Lock a folding antenna mast upright by hand, without tools and without loose parts. Heights are from the top of the mast's foot.

A fixed post, 9 mm across and 11.5 mm high, carries the hinge pin at 8.5 mm. The mast's moving half has an M8 x 1.25 outside thread from 14 to 28.5 mm. Above that comes a 4 mm rod. A cable tie round it begins at 44 mm and holds the antenna's 3 mm lead against the rod; below the tie the lead leaves to the side. Your part surrounds the joint when locked. Raised, it has to uncover the post while staying on the mast below the tie.

In a hard landing the mast's 60 g at 3 g bend the joint with about 0.2 N m. It sits on a spraying drone, so it gets wet and dusty. 400 a year.

A sleeve that screws down over the joint does the job in one piece. It is turned from 6061-T6 bar and anodised.

The lower 14 mm is bored to 9.1 mm. It covers the whole 11.5 mm post with 0.05 mm of room all round, so the hinge can't bend. Above that, 6 mm is tapped M8, nearly five turns, which is plenty for a joint drawn up by hand. Screwed down, the collar meets the foot and draws the mast up against its pin, which takes out the play.

It comes off the thread after a lift of 14.5 mm, well clear of the post. Its top is then at 34.5 mm, under the cable tie, so it stays captive on the rod, and the antenna's 3 mm lead has 9.5 mm to bend clear. That is why the collar is only 20 mm high. At 27.5 mm it would cover nearly the whole thread, but its top would rise to 42 mm and leave the lead 2 mm, which pinches it. The price is 8.5 mm of bare thread above the locked collar, which has to be wiped clean before the collar is raised. Raising the collar takes nearly 12 turns, which is slow but needs no tool.

The outside is 13 mm across, a fair size for fingers, and leaves 1.95 mm of wall round the post. From 15 mm up it tapers to 9.8 mm at the top.

CAD program (FreeCAD, mm):

```python
"""Mast collar. Screwed down the knuckle, its plain bore sleeves the foot's post and locks the joint."""

import FreeCAD as App
import Part
from FreeCAD import Vector

MAST_THREAD = 8
COLLAR_OUTSIDE = [(6, 0), (6.5, 0.5), (6.5, 15), (4.9, 20)]  # low enough to leave the antenna's lead 9.5 under the tie when raised
COLLAR_BORE = 9.1
COLLAR_BORE_L = 14

profile = [(COLLAR_BORE / 2, 0), *COLLAR_OUTSIDE, (MAST_THREAD / 2, COLLAR_OUTSIDE[-1][1]), (MAST_THREAD / 2, COLLAR_BORE_L), (COLLAR_BORE / 2, COLLAR_BORE_L)]

points = [Vector(x, 0, z) for x, z in profile]
face = Part.Face(Part.makePolygon(points + points[:1]))

result = face.revolve(Vector(0, 0, 0), Vector(0, 0, 1), 360)
Part.show(result)
```
